A small spur-gear room full of grease is closed by a motor plate, and the joint between them has to be sealed. Both faces are 108 × 62 mm with 5 mm corners. With the wheel's axis as datum, they reach from −74 to +34 mm lengthwise and 31 mm to each side.

The room's mouth is two overlapping bores: 47 mm at the datum and 24 mm at −30, where a motor pinion 20 mm over its tips passes through. M4 screws cross the joint at −68 and +28, 12 mm to each side; 4 mm dowels cross it at −68 and +29 on the centre line. Other holes end at the joint, under the gasket. In the plate these are the through threads of the motor's four M5 screws, at −54.75 and −5.25, 24.75 mm to each side; the screws are set in threadlocker and end 0.5 mm short of the plate's face. In the room's housing they are four 9.5 mm wells for screw heads, at −25 and +25, 24 mm to each side. The joint closes to 0.4 mm. There is no pressure beyond that of filling. Plan for 1,500 a year.

Grease calls for NBR. Sheet of 0.5 mm closes to 0.4, a squeeze of 20%. A laser cuts the outline and all the openings in one pass, without a die.

The outline follows the two faces. The openings are 45 and 22 mm, so the rubber reaches 1 mm past the edge of each bore and still covers it if the gasket shifts by the 0.25 mm that its screw holes allow. The pinion keeps 1 mm all round. The two openings run into one, as the bores do.

Screw and dowel holes are all 4.5 mm, so the gasket drops over the dowels without stretching. The narrowest clamped land between the gear room and a long side is 3.75 mm, outside the two M5 threads at −5.25; clear of them it is 7.5 mm. These two threads reach under the room's edge, and only 0.3 mm of unclamped rubber parts them from the opening. The gasket can't keep grease out of them, so the threadlocker must fill their threads all round. Beside the dowel at +29, 3.2 mm is left to the room, and beside the screw-head wells 6.4 mm.

The part in build123d (millimetres):

```python
"""Motor gasket."""

from collections import namedtuple
from build123d import *

def corners(width, height, x=0, y=0):
    return [(x + i * width / 2, y + j * height / 2) for i, j in ((1, 1), (-1, 1), (-1, -1), (1, -1))]


def tip(gear):
    return gear.module * (gear.teeth + 2)


Bolts = namedtuple("Bolts", "size length grip spots z way", defaults=(0, 1))
Gear = namedtuple("Gear", "module teeth z0 z1")
Thread = namedtuple("Thread", "pitch head socket clearance counterbore")
METRIC = {3: Thread(0.5, 5.5, 2.5, 3.4, 6.2), 4: Thread(0.7, 7, 3, 4.5, 7.6), 5: Thread(0.8, 8.5, 4, 5.5, 9.5), 6: Thread(1, 10, 5, 6.6, 11),
          8: Thread(1.25, 13, 6, 9, 14), 10: Thread(1.5, 16, 8, 11, 17.5), 12: Thread(1.75, 18, 10, 13.5, 20), 16: Thread(2, 24, 14, 18, 26)}
GASKET, GASKET_FITTED = 0.5, 0.4
SMALL_DOWEL = (4, 10)
UP = Location()
FLIP = Rot(180, 0, 0)
WRIST_PINION = Gear(1, 18, -26, -16)
J4_WHEEL = Gear(1, 42, 79, 89)
J4_CENTRES = WRIST_PINION.module * (WRIST_PINION.teeth + J4_WHEEL.teeth) / 2
J4_BOX = (108, 62)
J4_BOX_X = -20
J4_BOX_Z = 69
J4_PLATE_T = 6
J4_PLATE_Z = J4_BOX_Z - GASKET_FITTED - J4_PLATE_T
J4_POCKETS = [(tip(J4_WHEEL) + 3, (0, 0)), (tip(WRIST_PINION) + 4, (-J4_CENTRES, 0))]
J4_PLATE_BOLTS = Bolts(4, 14, J4_BOX_Z - J4_PLATE_Z, corners(96, 24, -20), J4_BOX_Z, -1)
J4_PLATE_DOWELS = [(29, 0), (-68, 0)]  # they hold the spur pair's centre distance


def outline(frame, points, z=0):
    """A sketch through corners (x, y) or (x, y, radius)."""
    with BuildSketch(Plane(frame).offset(z)) as sketch:
        turn = sum(a[0] * b[1] - a[1] * b[0] for a, b in zip(points, points[1:] + points[:1]))
        Polygon(*[p[:2] for p in (points if turn > 0 else points[::-1])], align=None)
        for x, y, radius in (p for p in points if len(p) == 3):
            fillet(sketch.vertices().sort_by_distance((x, y, 0))[0], radius)
    return sketch.sketch


def eased(points, radius):
    return [(x, y, radius) for x, y in points]


def prism(frame, points, z0, z1, taper=0, mode=Mode.ADD):
    """An outline extruded from z0 to z1, narrowing by taper on the way."""
    start = frame * Pos(0, 0, z0)
    if z1 < z0:
        start, points = start * FLIP, [(p[0], -p[1], *p[2:]) for p in points]
    with BuildPart() as solid:
        extrude(outline(UP, points), amount=abs(z1 - z0), taper=taper)
    add(start * solid.part, mode=mode)


def rod(frame, d, z0, z1, spots=((0, 0),), mode=Mode.ADD):
    with Locations([frame * Pos(x, y, (z0 + z1) / 2) for x, y in spots]):
        Cylinder(d / 2, abs(z1 - z0), mode=mode)


def hole(frame, d, z0, z1, spots=((0, 0),)):
    rod(frame, d, z0, z1, spots, Mode.SUBTRACT)


def cleared(bolts, frame=UP, sunk=0):
    thread, head = METRIC[bolts.size], bolts.z + bolts.way * bolts.grip
    hole(frame, thread.clearance, bolts.z, head, bolts.spots)
    if sunk:
        hole(frame, thread.counterbore, head, head + bolts.way * sunk, bolts.spots)


with BuildPart() as gasket:
    prism(UP, eased(corners(*J4_BOX, J4_BOX_X), 5), J4_BOX_Z - GASKET, J4_BOX_Z)
    for d, at in J4_POCKETS:
        hole(UP, d - 2, J4_BOX_Z - GASKET, J4_BOX_Z, [at])
    hole(UP, SMALL_DOWEL[0] + 0.5, J4_BOX_Z - GASKET, J4_BOX_Z, J4_PLATE_DOWELS)
    cleared(J4_PLATE_BOLTS)

result = gasket.part
```
